In each fingertip of a robot hand, a small loose piece passes the touch on to a film force sensor, with up to 0.9 N. Measured from the sensor's face toward the finger's sole, it lives in a pocket 7.9 mm wide and 2.1 mm deep, followed by a hole 5.8 mm wide that opens at the sole, 4.3 mm down; the fingertip is split across this hole, so the piece can be laid in from the side, and it must not fall out afterwards. The sensor reads only within a 5.1 mm circle and must not be pressed outside it; a rubber disc of 5.4 mm, 1.5 mm thick, is glued to the outer end and has to stand about half a millimetre proud of the equally thick rubber on the sole. A year's need is 20.

Where the force lands decides the inner end: it narrows to a flat nub of 4 mm. That leaves 0.55 mm all round inside the 5.1 mm circle, more than the 0.2 mm by which the stem can shift in its hole.

The stem is 5.4 mm thick, like the rubber disc. A rim of 6.8 mm cannot pass the 5.8 mm hole, so the piece stays in once the fingertip is closed. The rim ends 1.8 mm below the sensor and the pocket's floor lies at 2.1 mm, which gives 0.3 mm of end play and lets the sensor go free of load. With 4.9 mm of length the stem ends 0.6 mm beyond the sole, so its disc touches first.

It is filament-printed in PLA, standing on the nub, which gives the sensor a flat face. The cone from nub to rim rises at 45° and needs no support.

The model, in CadQuery:

```python
"""Finger plunger. Slides in the fingertip and presses the force sensor, whose face lies at z = -2.3; the sole is toward -Z."""

import cadquery as cq

SOLE = -6.6
PLUNGER_D = 5.4
PLUNGER_RIM = 6.8
SENSOR_Z = (-2.3, -2)
PLUNGER_NUB = 4  # FSR 400 Short: the plunger presses inside its active area of 5.1, clear of the spacer ring


def turned(points):
    """A profile of (radius, z), revolved about Z."""
    return cq.Workplane("XZ").polyline(points).close().revolve(360, (0, 0, 0), (0, 1, 0))


top, cone = SENSOR_Z[0], (PLUNGER_RIM - PLUNGER_NUB) / 2

result = turned([
    (0, top),
    (PLUNGER_NUB / 2, top),
    (PLUNGER_RIM / 2, top - cone),
    (PLUNGER_RIM / 2, top - 1.8),
    (PLUNGER_D / 2, top - 1.8),
    (PLUNGER_D / 2, SOLE - 0.6),
    (0, SOLE - 0.6),
])
```
